We need the front panel of a server node, 50,000 a year, for a bay 218 mm wide and 57 mm high; 27 l/s of cooling air enters through it, by holes of 4 mm at most in fields at least 40% open. Measured left of centre and up from the tray's underside, it takes 2.5 mm rivets into the tray's lip at (±25, 10) and (-80, 10), 2.1 mm bezel pegs at (±25.4, 51.2), (-44, 17) and (-98, 17), a 74.8 x 34.2 drive opening at (0, 31.5), a 13.2 x 5.8 USB shell at (96.5, 13.6), a 22 x 6 console port at (61, 14.5) with M2.5 screws 15 either side, and a 10 x 5.5 button at (-53, 13.5). It wraps a tray 215 wide and 53.5 high, clears a handle and its catch reaching 5.2 up and a cover starting 23 behind the face, and holds seven upright 2 mm light pipes 11.5 behind the face, every 6.3 from -48.7 to -86.5.

Mild steel 0.8 mm thick, pierced and bent in a progressive die and then painted, gives a stiff shielding face. Flanges run 22.5 mm back at both sides and the top, stopping 0.5 mm short of the cover. The sides are 217 mm over all and clear the tray by 0.2 mm each. The lower edge, at 5.6 mm, clears the handle's catch by 0.4 mm. The side and top flanges stay separate at the corners, so each bends freely.

Air enters through 324 holes of 2.7 mm, staggered at 3.175 x 3.7 mm. That is 49% open, and the narrowest web is still about 1 mm, more than the sheet's thickness. A further row of openings runs through the top bend; they are 2.7 mm wide and end 2.4 mm behind the face, which makes them 3.8 mm across the corner. Ending at 3.65 mm, they would be about 4.7 mm across and miss the 4 mm limit.

Port and button openings leave about 0.5 mm all round. The light pipes press into 1.9 mm holes in the top flange, on a plate raised 0.4 mm. These holes are pierced after the plate is formed, so that forming can't stretch them.

The model, in FreeCAD:

```python
"""Front panel."""

import FreeCAD as App
import Part
from FreeCAD import Vector

THIN = 0.8
WIDTH, HEIGHT = 217, 55.5
PANEL_Z, PANEL_DEPTH = 5.6, 22.5
VENT_D, VENT_COLUMN, VENT_ROW, VENT_TOP = 2.7, 3.175, 3.7, 50.9
VENTS = [(k * VENT_COLUMN, VENT_TOP - (row + k % 2 / 2) * VENT_ROW) for k in range(14, 33) for row in range(9 - k % 2)]
EDGE_VENTS = [k * VENT_COLUMN for k in range(-31, 32, 2)]
BAY_Y, BAY_Z = 37.4, (14.4, 48.6)
USB_AT, CONSOLE_AT, POWER_AT, JACK_PITCH = (96.5, 13.6), (61, 14.5), (-53, 13.5), 30     # y, z
RIVETS = [(25, 10), (-25, 10), (-80, 10)]
FASCIA_PEGS = [(25.4, 51.2), (-25.4, 51.2), (-44, 17), (-98, 17)]
LAMPS, LAMP_HOLE = [(11.5, -48.7 - 6.3 * k) for k in range(7)], 1.9
LAMP_PLATE = (10.5, -72, 7.5, 55, 0.4)      # x, y, length, width, height

X, Z = Vector(1, 0, 0), Vector(0, 0, 1)
TO_FRONT = App.Rotation(Vector(1, 1, 1), 120)       # turns x, y, z into y, z, x


def edges_along(shape, axis):
    """The straight edges of a box that run along the axis."""
    return [e for e in shape.Edges if abs(e.tangentAt(e.FirstParameter).dot(axis)) > 0.99]


def bent_box(x, width, z, height, r):
    """A box from x backwards, with its two upright front edges rounded."""
    box = Part.makeBox(PANEL_DEPTH, width, height, Vector(x, -width / 2, z))
    return box.makeFillet(r, [e for e in edges_along(box, Z) if e.CenterOfMass.x < x + 0.01])


def front_hole(y, z, d, depth=THIN):
    """A round cutter into the front."""
    hole = Part.makeCylinder(d / 2, depth)
    hole.Placement = App.Placement(Vector(0, y, z), TO_FRONT)
    return hole


def front_window(y, z, width, height, r):
    """A cutter into the front with rounded corners."""
    box = Part.makeBox(THIN, width, height, Vector(0, y - width / 2, z - height / 2))
    return box.makeFillet(r, edges_along(box, X))


def slot(length, width, depth):
    """A slot cutter along x, upwards from the origin."""
    r = width / 2
    c = length / 2 - r
    outline = Part.Wire([
        Part.LineSegment(Vector(-c, -r, 0), Vector(c, -r, 0)).toShape(),
        Part.Arc(Vector(c, -r, 0), Vector(c + r, 0, 0), Vector(c, r, 0)).toShape(),
        Part.LineSegment(Vector(c, r, 0), Vector(-c, r, 0)).toShape(),
        Part.Arc(Vector(-c, r, 0), Vector(-c - r, 0, 0), Vector(-c, -r, 0)).toShape(),
    ])
    return Part.Face(outline).extrude(Vector(0, 0, depth))


def emboss(body, origin, length, width, r, h, t):
    """A flat-topped boss with 45 degree walls, pressed up out of the level face at that origin."""
    # the boss is rooted half a sheet deep, so that the chamfer ends level with the face
    corner = origin - Vector(length / 2 + h, width / 2 + h, t / 2)
    boss = Part.makeBox(length + 2 * h, width + 2 * h, h + t / 2, corner)
    boss = boss.makeFillet(r + h, edges_along(boss, Z))
    top = max(boss.Faces, key=lambda f: f.CenterOfMass.z)
    boss = boss.makeChamfer(h, top.Edges)
    return body.fuse(boss).cut(boss.translated(Vector(0, 0, -t)))


flat = HEIGHT - 2 * THIN

# front and sides, bent from one sheet
part = bent_box(0, WIDTH, PANEL_Z, flat - 1 - PANEL_Z, 2 * THIN)
inside = bent_box(THIN, WIDTH - 2 * THIN, 0, HEIGHT, THIN)
part = part.cut(inside)

# bend from the front into the top
y = -103.4
c = 0.5 ** 0.5
outer_mid = Vector(2 * THIN * (1 - c), y, flat + 2 * THIN * c)
inner_mid = Vector(2 * THIN - THIN * c, y, flat + THIN * c)
bend = Part.Face(Part.Wire([
    Part.LineSegment(Vector(0, y, flat - 1), Vector(0, y, flat)).toShape(),
    Part.Arc(Vector(0, y, flat), outer_mid, Vector(2 * THIN, y, HEIGHT)).toShape(),
    Part.LineSegment(Vector(2 * THIN, y, HEIGHT), Vector(4, y, HEIGHT)).toShape(),
    Part.LineSegment(Vector(4, y, HEIGHT), Vector(4, y, HEIGHT - THIN)).toShape(),
    Part.LineSegment(Vector(4, y, HEIGHT - THIN), Vector(2 * THIN, y, HEIGHT - THIN)).toShape(),
    Part.Arc(Vector(2 * THIN, y, HEIGHT - THIN), inner_mid, Vector(THIN, y, flat)).toShape(),
    Part.LineSegment(Vector(THIN, y, flat), Vector(THIN, y, flat - 1)).toShape(),
    Part.LineSegment(Vector(THIN, y, flat - 1), Vector(0, y, flat - 1)).toShape(),
])).extrude(Vector(0, -2 * y, 0))
lid = Part.makeBox(PANEL_DEPTH - 4, WIDTH, THIN, Vector(4, -WIDTH / 2, HEIGHT - THIN))
part = part.fuse(bend).fuse(lid).removeSplitter()

# the top row of vents runs right through the bend, and ends 2.4 behind the face to stay under 4 across the corner
edge_slot = slot(2 * 2.4, VENT_D, 2 * THIN)
part = part.cut([edge_slot.translated(Vector(0, y, flat)) for y in EDGE_VENTS])
part = part.cut([front_hole(y, flat, VENT_D, 2 * THIN) for y in EDGE_VENTS])

# openings in the front
part = part.cut([front_hole(s * y, z, VENT_D) for y, z in VENTS for s in (1, -1)])
bay = Part.makeBox(THIN, 2 * BAY_Y, BAY_Z[1] - BAY_Z[0], Vector(0, -BAY_Y, BAY_Z[0]))
jacks = [front_hole(CONSOLE_AT[0] + s * JACK_PITCH / 2, CONSOLE_AT[1], 2 * 1.7) for s in (1, -1)]
power = slot(11, 6.5, THIN)
power.Placement = App.Placement(Vector(0, *POWER_AT), TO_FRONT)
rivets = [front_hole(y, z, 2 * 1.3) for y, z in RIVETS]
pegs = [front_hole(y, z, 2 * 1.1) for y, z in FASCIA_PEGS]
usb = front_window(*USB_AT, 14.2, 6.8, 0.5)
console = front_window(*CONSOLE_AT, 23, 7, 1.5)
part = part.cut([bay, power, usb, console] + jacks + rivets + pegs)

# raised plate with the lamp holes
part = emboss(part, Vector(*LAMP_PLATE[:2], HEIGHT), *LAMP_PLATE[2:4], 1.5, LAMP_PLATE[4], THIN)
part = part.cut([Part.makeCylinder(LAMP_HOLE / 2, HEIGHT + 1 - flat, Vector(x, y, flat)) for x, y in LAMPS])

result = part
Part.show(result)
```
